- Under each sample plate of a DNA extraction machine, four heater strips ride on a sprung carrier plate, so that they press against the wells. Four of these parts stand under each carrier. They seat its springs, guide it and limit its travel.
- Heights count from the top face of the base, a 6 mm plate with a 4.5 mm hole on the part's axis, open from below.
- Carrier: 4 mm thick, with a 7 mm hole on the same axis. Its underside works at 40.7 mm and may go 1.5 mm down and 1 mm up. It is lowered on from above and needs 0.6 mm of sideways freedom each way.
- Spring: 10 mm outside, 8.6 mm inside, 0.32 N/mm, 26 mm long when free. It must be 18 mm long at the working height.
- Largest spring force: 9.5 mm x 0.32 = 3 N.
- Dry as a rule, with ethanol or a spill now and then.
- Yearly need: 2,400.

Three heights matter here: spring seat, lower stop and upper stop. One turned pillar with three diameters sets them all from the base, with nothing to adjust. Stainless 303 cuts freely and stands a spill.

- **Spring seat:** 12 mm in diameter, so the 10 mm spring rests on it fully. Its height is 40.7 - 18 = 22.7 mm.
- **Lower stop:** an 8 mm section up to 40.7 - 1.5 = 39.2 mm. It is wider than the carrier's 7 mm hole, so the carrier lands on its shoulder. It also centres the spring, with 0.3 mm a side.
- **Guide:** 5.8 mm in diameter, which gives the 0.6 mm of freedom in the hole.
- **Top:** 40.7 + 4 + 1 = 45.7 mm. An M3 thread here takes a screw and a washer wider than the hole, which end the upward travel and come off for service.
- **Foot:** an M4 thread, 10 mm deep, for a screw from below the base.

The model, in build123d:

```python
"""Guide pillar."""

from build123d import *

FOOT_H = 10
BASE_T = 6
FLOOR = FOOT_H + BASE_T
DECK_Z = 88
CUP_DEPTH = 3.5
WELL_LOW = 3.2
HEATER_H = 34
HEATER_Z = DECK_Z + WELL_LOW + CUP_DEPTH - HEATER_H
CARRIER_T = 4
FLOAT_UP = 1
FLOAT_DOWN = 1.5
CARRIER_Z = HEATER_Z - CARRIER_T
SPRING_L = 18
PILLAR_THREAD = 10
PILLAR = [(12, CARRIER_Z - SPRING_L - FLOOR), (8, CARRIER_Z - FLOAT_DOWN - FLOOR), (5.8, HEATER_Z + FLOAT_UP - FLOOR)]  # spring seat, stop, guide
FLIP = Rot(180, 0, 0)
LOW, HIGH = (Align.CENTER, Align.CENTER, Align.MIN), (Align.CENTER, Align.CENTER, Align.MAX)
CUT = Mode.SUBTRACT


def bore(places, d, depth, mode=CUT):
    with Locations(*places):
        Cylinder(d / 2, depth, align=HIGH, mode=mode)


with BuildPart() as pillar:
    for d, height in PILLAR:
        Cylinder(d / 2, height, align=LOW)
    bore([FLIP], 4, PILLAR_THREAD)
    bore([Pos(0, 0, PILLAR[-1][1])], 3, PILLAR_THREAD)

result = pillar.part
```
